- First gear between a small motor and a rotor shaft at right angles to it; the reduction is 3:1.
- Datum: the motor's front face, sizes along its shaft in mm. The bearing stands out to 0.4.
- Shaft: 1.0 diameter, ends at 3.5, with a knurl of 1.08 from 0.9 to 2.5.
- Mating crown gear, in acetal: 27 teeth, module 0.3, pressure angle 20°. Its teeth lie from 0.9 to 1.6, with tips 1.17 and roots 1.9 below the motor's axis. It allows 0.1 of backlash.
- The crown gear's hub begins at 4.0.
- Torque up to 1.7 N mm; up to 47,400 rpm under load.
- No seal; dust can reach it.
- 800,000 a year.

The ratio fixes nine teeth. At module 0.3 the pitch diameter is 2.7 mm, so the peak load on a tooth is 1.7 / 1.35 = 1.3 N. That is low enough for plastic, and PA6 runs well against acetal. Injection moulding suits 800,000 gears this small.

With so few teeth the roots would be thin, so the profile is shifted outward by 0.3 module. The tip diameter becomes 3.48 mm, which leaves 0.16 mm to the crown gear's roots, and the root diameter is 2.16 mm.

The bore is 0.99 mm, a press fit on the shaft, and the knurl bites into it to carry the torque. That leaves almost 0.6 mm of wall under the teeth. The gear is 2.2 mm long, so it covers the whole knurl as well as the narrow band where the teeth meet. Chamfers of 0.12 mm at both ends of the bore start it on the shaft.

CAD program (FreeCAD, mm):

```python
"""Pinion. z = 0 is its end toward the motor, 0.6 mm in front of the motor's face; z runs outward along the shaft."""

import math
import FreeCAD as App
import Part
from FreeCAD import Vector

MOTOR_SHAFT_D = 1
MODULE = 0.3
PINION_TEETH = 9
PRESSURE_ANGLE = 20
SHIFT = 0.3
PINION_W = 2.2
PINION_BORE = 0.99


def tan(degrees):
    return math.tan(math.radians(degrees))


def polar(radius, degrees):
    return Vector(radius * math.cos(math.radians(degrees)), radius * math.sin(math.radians(degrees)), 0)


PINION_PITCH_R = MODULE * PINION_TEETH / 2
PINION_BASE_R = PINION_PITCH_R * math.cos(math.radians(PRESSURE_ANGLE))


def half_tooth(radius):
    """Half the angle that a pinion tooth takes at this radius, in radians."""
    involute = lambda r: math.tan(angle := math.acos(min(PINION_BASE_R / r, 1))) - angle
    return (math.pi / 2 + 2 * SHIFT * tan(PRESSURE_ANGLE)) / PINION_TEETH + involute(PINION_PITCH_R) - involute(radius)


root_r, tip_r = PINION_PITCH_R + (SHIFT - 1.2) * MODULE, PINION_PITCH_R + (SHIFT + 1) * MODULE
flank_r = (PINION_BASE_R + tip_r) / 2
step = 360 / PINION_TEETH

outline = []
for i in range(PINION_TEETH):
    flank = lambda radius, way, turn=i * step: polar(radius, turn + way * math.degrees(half_tooth(radius)))
    next_root = flank(root_r, -1, (i + 1) * step)
    outline += [
        Part.LineSegment(flank(root_r, -1), flank(PINION_BASE_R, -1)),
        Part.Arc(flank(PINION_BASE_R, -1), flank(flank_r, -1), flank(tip_r, -1)),
        Part.LineSegment(flank(tip_r, -1), flank(tip_r, 1)),
        Part.Arc(flank(tip_r, 1), flank(flank_r, 1), flank(PINION_BASE_R, 1)),
        Part.LineSegment(flank(PINION_BASE_R, 1), flank(root_r, 1)),
        Part.Arc(flank(root_r, 1), polar(root_r, (i + 0.5) * step), next_root),
    ]

pinion = Part.Face(Part.Wire([curve.toShape() for curve in outline])).extrude(Vector(0, 0, PINION_W))
pinion = pinion.cut(Part.makeCylinder(PINION_BORE / 2, PINION_W))
bore_edges = [e for e in pinion.Edges if isinstance(e.Curve, Part.Circle) and e.Curve.Radius < MOTOR_SHAFT_D / 2]
pinion = pinion.makeChamfer(0.12, bore_edges)

result = pinion
Part.show(result)
```
